Inside a micropipette's ABS handle, this part carries the volume counter and the nose cone. Sizes in mm, heights from its lower face.

- Handle: 17.7 wide inside, stepping in 0.25 a side at 2, then narrowing to 16.3 at 41.3. The joint is permanent; 0.1 of play would cost 0.029 µL.
- Nose cone: M12×1 thread, 7 long, then a 10.6 spigot to 20; pushes up with 30 N.
- Three rings, 12.6 across with 7.7–8 bores, turn at 24.9, 30.3 and 35.7; the top one rests at 38.5. A side window, 5.4×22, centres on 29.5. Its lens has a hook behind each end, 3.2 wide, that reaches 1.05 inside the handle's wall; the hooks lie between 18.1 and 40.9.
- A 5.2 spindle passes through.
- A 1.5 pin stands 8.3 behind the axis, from 22.8; its 6.1 pinions start at 27.
- A cover at 41.3 has 1.2 pegs, 2.5 long, at (-8.1, 0) and (6.9, ±5.2).
- An 8 wide ejector bar passes 10.9 behind, its middle hollowed 5.4 wide to at least 11.9, which clears the pinions; its sleeve's tongue needs room from 9, up to 0.3.
- 50,000 yearly.

Play here turns directly into volume error, so the frame is moulded in ABS and welded ultrasonically into the ABS handle. Its foot stands 0.15 mm proud of the handle's wall above the step and melts into it over 1.5 mm of height. With about 50 mm of weld around the foot, the nose's push gives 30/(50 × 1.5) = 0.4 MPa.

All three rings turn on one fixed post, 7.8 mm across at its foot and 7.5 at its end. On the sliding spindle they would share its play, and the teeth could drift out of mesh. The post is hollow, 6 mm narrowing to 5.7, to pass the spindle. Its end carries the top ring.

The back is hollowed from 7.2 mm behind the axis. That clears the ejector's bar and tongue, and leaves 1.2 mm of wall beside the thread.

The cover's pegs press into hexagonal holes 1.15 mm across flats, so only six narrow lines in each have to give.

The part in CadQuery (millimetres):

```python
"""Counter frame. Its foot is welded into the handle, so that the nose cone and the piston's stops stand in one body.

Heights run from the nose cone's lower end, 112.5 below the frame's lower face. x points to the back.
"""

from math import radians, sqrt, tan
import cadquery as cq

DRAFT = 0.6
TAPER = tan(radians(DRAFT))
SHUT_OFF = 3  # degrees of lean where the halves of a mould shut on each other
FOOT = 102.5
BARREL_X, BARREL_R, HALF_WIDTH, FACET = -0.5, 11.2, 10.3, radians(17)
REAR_FOOT = 16.6
WINDOW_Z = 142
WINDOW_W = 5.4
WINDOW_H = 22
LENS_HOOK_W = 3.2
SILL = WINDOW_Z - WINDOW_H / 2
WALL = 1.6
WELD_Z, WELD_STEP, WELD_H = 114.5, 0.25, 1.5  # a shear joint: the counter frame's foot melts into this step
COUNTER_SEAT = 155.4
RING_Z = 137.4
RING_R = 6.3
MODULE = 0.6
RING_TEETH = 20
PINION_TEETH = 8
PINION_ROOT = 1.8
PINION_R = 3.05
PIN_X = MODULE * (RING_TEETH + PINION_TEETH) / 2 - 0.1  # closer by the play that the teeth push open
PIN_Z = 135.3
PIN_D = 1.5
PIN_L = 20
PINION_Z = RING_Z + 2.1
POST_R = 3.9
POST_BORE_R = 3
POST_TOP = 151
CLICK_T = 1.6
PEGS, PEG_D, PEG_L, PEG_PRESS = [(-8.1, 0), (6.9, 5.2), (6.9, -5.2)], 1.2, 2.5, 0.05
FRAME_Z, FRAME_REAR, FLOOR_Z, FRAME_BORE_R, FRAME_PLAY = 112.5, 12.6, 134.4, 5.45, 0.1
CORING_X, CORING_L, CORING_W = 7.2, 20, 10.6
CLICK_Z = COUNTER_SEAT - CLICK_T
CONE_D = 12
CONE_THREAD = 7


def outline(z, inset, rear):
    """The handle's section: round front, flat sides, two facets and a bowed back at x = rear."""
    r, w, bow = BARREL_R - inset, HALF_WIDTH - inset, 1.1 - 0.2 * inset
    front = BARREL_X - sqrt(r * r - w * w)
    crease = BARREL_X + sqrt(BARREL_R**2 - HALF_WIDTH**2) - inset * tan(FACET / 2)
    y = w - (rear - bow - crease) * tan(FACET)
    section = (
        cq.Workplane("XY", origin=(0, 0, z))
        .moveTo(front, -w)
        .threePointArc((BARREL_X - r, 0), (front, w))
        .lineTo(crease, w)
        .lineTo(rear - bow, y)
        .threePointArc((rear, 0), (rear - bow, -y))
        .lineTo(crease, -w)
        .close()
    )
    return section.val().fillet2D(1, section.vertices(">X").vals())


def wall_at(z):
    return WALL + (z - FOOT) * TAPER


def room(z, gap=0, rear=REAR_FOOT):
    """The section inside the handle's lower half, less a gap."""
    return outline(z, wall_at(z) + gap, rear - wall_at(z) - gap)


def frame_bore():
    """The nose cone's thread and socket, and the spindle's way through the post"""
    thread_top = FRAME_Z + CONE_THREAD + 1
    return (
        cq.Workplane("XZ")
        .polyline([
            (0, FRAME_Z), (CONE_D / 2, FRAME_Z), (CONE_D / 2, thread_top), (FRAME_BORE_R, thread_top),
            (FRAME_BORE_R - (FLOOR_Z - thread_top) * TAPER, FLOOR_Z), (POST_BORE_R, FLOOR_Z),
            (POST_BORE_R - (POST_TOP - FLOOR_Z) * TAPER, POST_TOP), (0, POST_TOP),
        ])
        .close()
        .revolve(360, (0, 0, 0), (0, 1, 0))
    )


def frame_coring():
    """The hollow in the frame's back, where the sleeve's tongue has room. Its steel runs on as a step of the parting"""
    sections = [
        cq.Sketch()
        .rect(CORING_L, CORING_W - 2 * height * tan(radians(SHUT_OFF)))
        .vertices()
        .fillet(0.8)
        .reset()
        .moved(cq.Location(cq.Vector(CORING_X + CORING_L / 2 + height * TAPER, 0, FRAME_Z + height)))
        for height in (0, FLOOR_Z - FRAME_Z)
    ]
    return cq.Workplane("XY").placeSketch(*sections).loft(ruled=True)


well, rise, post = RING_R + 0.25, CLICK_Z - RING_Z, POST_TOP - RING_Z
foot, body = [
    cq.Workplane(obj=cq.Solid.makeLoft([room(z, gap, FRAME_REAR) for z in (low, high)], True))
    for low, high, gap in (
        (FRAME_Z, WELD_Z + WELD_H, FRAME_PLAY - WELD_STEP),
        (WELD_Z + WELD_H, CLICK_Z, FRAME_PLAY),
    )
]
frame = foot.union(body).cut(cq.Solid.makeCone(well, well + rise * TAPER, rise, cq.Vector(0, 0, RING_Z)))

# room for the pinions, the window, and room for the lens's hook
for x, y, z, length, width in (
    (PIN_X, 0, RING_Z, 10, 2 * PINION_R + 0.8),
    (0, -7, RING_Z, WINDOW_W + 0.6, 6),
    (0, -8, SILL - 1.5, LENS_HOOK_W + 1, 2),
):
    height = CLICK_Z - z
    spread = 2 * height * TAPER
    frame = frame.cut(
        cq.Workplane("XY", origin=(x, y, z))
        .rect(length, width)
        .workplane(offset=height)
        .rect(length + spread, width + spread)
        .loft(ruled=True)
    )

# all three rings turn on this post
frame = frame.union(cq.Solid.makeCone(POST_R, POST_R - post * TAPER, post, cq.Vector(0, 0, RING_Z)))
frame = frame.cut(frame_bore()).cut(frame_coring())

frame = frame.union(
    cq.Workplane("XY", origin=(PIN_X, 0, RING_Z)).circle(PINION_ROOT).extrude(PINION_Z - RING_Z)
)
frame = frame.cut(cq.Workplane("XY", origin=(PIN_X, 0, PIN_Z)).circle(PIN_D / 2 + 0.01).extrude(PIN_L))

# the flats of these holes grip the cover's pegs
frame = frame.cut(
    cq.Workplane("XY", origin=(0, 0, CLICK_Z))
    .pushPoints(PEGS)
    .polygon(6, PEG_D - PEG_PRESS, circumscribed=True)
    .extrude(-PEG_L - 0.5)
)

result = frame
```
